- A fixed pin for two levers in a busway switch. On one it lifts an interlock slide; on the other it stops the rotor.
- Each lever is a 3 mm steel plate with an 8.1 mm hole. Datum: the face from which the pin stands.
- Slide: a 10.3 mm slot in a web 7.25 to 10.25 mm from the datum. If the slide jams, the handle's pull puts 22.8 Nm on the lever; at 46 mm that is 496 N.
- Rotor stop: a 10.3 mm curved slot in a web 2.25 to 4.25 mm from the datum. The switch spring loads it with at most 200 N × 55/24 = 458 N.
- Behind the slide's lever, a wall stands 3.25 mm from the plate.
- The pin must not loosen under repeated blows.
- Dry indoor use, greased; 6,000 a year, two in each unit.

One pin serves both places, because the slots and plates have the same sizes. The farther web sets its length: 15 mm passes it by 4.75 mm. The 10 mm diameter leaves 0.3 mm of play in either slot.

An 8 mm tenon goes through the plate and is spun over behind it. The pin's 10 mm shoulder seats on the front, so the plate is gripped from both sides and no thread can work loose. The spun head is 1.8 mm high, which leaves 1.45 mm to the wall.

The tenon is the weakest section. A jammed slide loads it 8.75 mm from the plate: 496 × 8.75/50.3 mm³ = 86 MPa.

Soft C10C suits both the cold heading and the spinning over. At 6,000 a year, heading a stepped pin saves turning it from bar. Zinc plating protects it.

The model, in OpenSCAD:

```openscad
// Short pin.

$fn = 96;

LEVER = 3;
PIN = 8;
TENON = 6;
STAKE = 1.8;
DRIVE_PIN = 10;
SHORT_PIN = [DRIVE_PIN, 15];  // diameter, length

grip = LEVER;
shoulder = SHORT_PIN[0];
neck = shoulder - PIN + TENON;
round_r = 1.3;  // rounding of the staked end

module pin() {
    rotate_extrude()
        polygon(concat(
            [[0, -grip - STAKE]],
            [for (a = [270 : 360 / $fn : 360])
                [shoulder / 2 - round_r + round_r * cos(a),
                 -grip - STAKE + round_r + round_r * sin(a)]],
            [
                [shoulder / 2, -grip],
                [neck / 2, -grip],
                [neck / 2, 0],
                [shoulder / 2, 0],
                [shoulder / 2, SHORT_PIN[1]],
                [0, SHORT_PIN[1]]
            ]
        ));
}

pin();
```
